Seal the lid of a small electronics housing behind a drone's motor against rain, spray and hosing; the lid comes off for repairs, and 4,000 seals are needed each year. Housing and lid have matching rims 1.6 mm thick whose outer line, from the motor's axis, has corners at (49, ±49), (-20, ±49), (-56, ±25.5) and (-106, ±22.5) mm with radii of 40, 45, 20 and 12 mm. Screw posts, 5.8 mm across at (32.5, ±32.5) and (-97, ±11), stop the lid with a gap of 1.0 mm between the rims. An O-ring under each screw's head seals its hole in the lid.

Only four screws pull on a thin plastic lid, so the seal has to close with little force. A solid rubber ring would bow the lid between screws. Soft closed-cell EPDM foam doesn't, and it soaks up no water.

The sheet is 1.5 mm thick, and the fixed 1.0 mm gap squeezes it by a third. The posts set that squeeze, not the fitter's hand.

The ring follows the rims 0.1 mm inside their outer line and is 3.2 mm wide, twice the rim. It is stuck to the lid, and only the foam between the two rims is squeezed: 1.5 mm of its width where they line up, 1.4 mm where the lid sits 0.2 mm outward, and 1.3 mm where it sits 0.2 mm inward. The rest, inside the rims, doesn't seal; it makes the ring firm enough to peel and lay. The ring passes the posts at the round end with about 0.6 mm to spare. The screws stay inside it, so it needs no holes. It is cut on a steel-rule die from self-adhesive sheet and stays on the lid when that is opened.

The part in build123d (millimetres):

```python
"""Drive gasket."""

import math
from build123d import *

DRIVE = [(49, 49, 40), (-20, 49, 45), (-56, 25.5, 20), (-106, 22.5, 12)]
GASKET_RIMS = (0.1, 3.3)
GASKET_T = 1.5


def tan(degrees):
    return math.tan(math.radians(degrees))


def flipped(half):
    """A whole outline from its +y half."""
    return half + [(x, -y, r) for x, y, r in reversed(half)]


def moved_in(corners, insets, ease):
    """The corners with each side moved in by its inset; radii follow by ease."""
    out = []
    for k, (x, y, r) in enumerate(corners):
        before, after = corners[k - 1], corners[(k + 1) % len(corners)]
        u, v = Vector(x - before[0], y - before[1]).normalized(), Vector(after[0] - x, after[1] - y).normalized()
        turn = u.cross(v).Z
        shift = (v * insets[k - 1] - u * insets[k]) / turn
        out.append((x + shift.X, y + shift.Y, r and max(r - math.copysign(1, turn) * ease, 0.4)))
    return out


def outline(corners, z=0, inset=0):
    """A closed wire of straights and arcs at height z."""
    corners = moved_in(corners, [inset] * len(corners), inset)
    points, n = [Vector(x, y, z) for x, y, _ in corners], len(corners)
    sides = [points[(k + 1) % n] - points[k] for k in range(n)]
    turns = [sides[k - 1].get_angle(sides[k]) for k in range(n)]
    wanted = [corners[k][2] * tan(turns[k] / 2) for k in range(n)]
    room = [min(1, 0.98 * sides[k].length / max(wanted[k] + wanted[(k + 1) % n], 1e-9)) for k in range(n)]
    back = [wanted[k] * min(room[k - 1], room[k]) for k in range(n)]
    edges = []
    for k, p in enumerate(points):
        u, v = sides[k - 1].normalized(), sides[k].normalized()
        if back[k]:
            edges.append(Edge.make_tangent_arc(p - u * back[k], u, p + v * back[k]))
        edges.append(Edge.make_line(p + v * back[k], points[(k + 1) % n] - v * back[(k + 1) % n]))
    return Wire(edges)


corners = flipped(DRIVE)

outer, inner = (outline(corners, 0, inset) for inset in GASKET_RIMS)
with BuildPart() as gasket:
    extrude(Face(outer, [inner]), amount=GASKET_T, dir=(0, 0, 1))

result = gasket.part
```
